- Closes the motor can of a robot joint, holds the rotor's rear bearing and carries the driver board.
- Datum: the can's open end face; z outward, angles anticlockwise as seen from inside the can.
- Can: 70 mm outside, 60.05 mm bore, three M2.5 threads on a 65 mm circle from 0 degrees.
- Windings: end at z -2.8, between 44 and 57 mm diameter. Keep 1 mm away.
- Bearing: 10 × 19 × 5 mm, from z -4.8 to 0.2. It must float endways on a wave washer, 18.6 × 15.3 mm and 1 mm high as fitted, which pushes with 25 N.
- Magnet ring on the shaft: 18 mm across, z 3.0 to 5.0. The board's face sits 0.8 mm beyond it.
- Board: 54 mm round, two M2 screws on 42 mm at 0 and 180 degrees.
- Motor leads: a 4.2 mm sleeve, 21.8 mm from the axis at 270 degrees.
- Four per arm, 600 a year.

Everything here is concentric, so the cap is turned from both sides and then drilled. I choose aluminium 7075-T6, which holds small threads well.

A 60.03 mm pilot, 1.8 mm long, centres the cap in the can and ends 1 mm short of the windings. The rim outside it is 2.5 mm thick and takes the three M2.5 screws.

The bearing sits in a 23 mm boss that reaches inside the windings. Its 19.02 mm seat lets the outer ring slide, and a 16.6 mm lip behind it supports the wave washer.

On the outside, a ring from 29 to 50 mm diameter stands 3.3 mm high. It puts the board's face at z 5.8, and the magnet ring turns freely inside it. The M2 threads run through the ring and the plate, which gives them ample length. The lead hole passes through the same ring.

CAD program (FreeCAD, mm):

```python
"""Large motor cap.
Here z points into the can, whose open end face lies at z = -33.8; the brief's z runs outward from that face."""

import math

import FreeCAD as App
import Part
from FreeCAD import Vector


class LARGE:
    can = 35
    can_z = (-33.8, -12)
    stator = (21.5, 30)
    cap_pcd = 65
    cap_m = 2.5
    lead = 21.8


PILOT_PLAY = 0.01
PILOT_H = 1.8
LEAD_SLEEVE = (1.6, 2.1, 7.5)
STATOR_PLAY = 0.025
ROTOR_BEARING, BEARING_LIP, SEAT_PLAY = (5, 9.5, 5), 8.3, 0.01  # 6800 in H7 seats: the front one is bonded, and the rear one floats on a wave washer
WAVE_WASHER = (7.65, 9.3, 1)
CAP_T = 2.5
BOARD_POST = 3.3
POST_RING = (14.5 - 0.5, 25) if False else (14.5, 25)
DRIVER_PITCH = 42
CLEAR = {2: 2.2, 2.5: 2.7, 3: 3.4, 4: 4.5, 5: 5.5, 6: 6.6, 8: 9}
UP = Vector(0, 0, 1)


def polar(r, angle):
    return r * math.cos(math.radians(angle)), r * math.sin(math.radians(angle))


def circle_of(pcd, count, z, start=0):
    return [Vector(*polar(pcd / 2, start + 360 * k / count), z) for k in range(count)]


def turned(points):
    wire = Part.makePolygon([Vector(r, 0, z) for r, z in points + points[:1]])
    return Part.Face(wire).revolve(Vector(0, 0, 0), UP, 360)


def stepped(*steps):
    """One side of a turned profile from (radius, z0, z1) steps."""
    return [p for r, z0, z1 in steps for p in ((r, z0), (r, z1))]


def eased(points, corners, c=0.3):
    """The profile with a lead-in chamfer at the corners given."""
    out = []
    for k, p in enumerate(points):
        near = (points[k - 1], points[(k + 1) % len(points)])
        out += [tuple(a + (b - a) * c / math.dist(p, q) for a, b in zip(p, q)) for q in near] if k in corners else [p]
    return out


def cap_z(a):
    """The motor cap's outer face, and the face that carries the driver board."""
    return a.can_z[0] - CAP_T, a.can_z[0] - CAP_T - BOARD_POST


def rear_bearing_z(a):
    return a.can_z[0] - 0.2


def cap_spots(a, z):
    return circle_of(a.cap_pcd, 3, z)


def motor_cap_profile(a):
    back, post = cap_z(a)
    seat, top, pilot = rear_bearing_z(a) - WAVE_WASHER[2], rear_bearing_z(a) + ROTOR_BEARING[2], a.can_z[0] + PILOT_H  # the pilot ends 1 short of the winding
    outside = stepped((POST_RING[1], post, back), (a.can, back, a.can_z[0]), (a.stator[1] + STATOR_PLAY - PILOT_PLAY, a.can_z[0], pilot), (11.5, pilot, top))
    return eased(outside + stepped((ROTOR_BEARING[1] + SEAT_PLAY, top, seat), (BEARING_LIP, seat, back), (POST_RING[0], back, post)), (2, 5, 8))


def motor_cap_holes(a):
    (back, post), through = cap_z(a), BOARD_POST + CAP_T + PILOT_H + 1
    return ([Part.makeCylinder(CLEAR[a.cap_m] / 2, CAP_T + 1, p, UP) for p in cap_spots(a, back)]
            + [Part.makeCylinder(2 / 2, through, p, UP) for p in circle_of(DRIVER_PITCH, 2, post)]
            + [Part.makeCylinder(LEAD_SLEEVE[1], through, Vector(0, -a.lead, post), UP)])


a = LARGE
profile = motor_cap_profile(a)
holes = motor_cap_holes(a)

result = turned(profile).cut(holes)
Part.show(result)
```
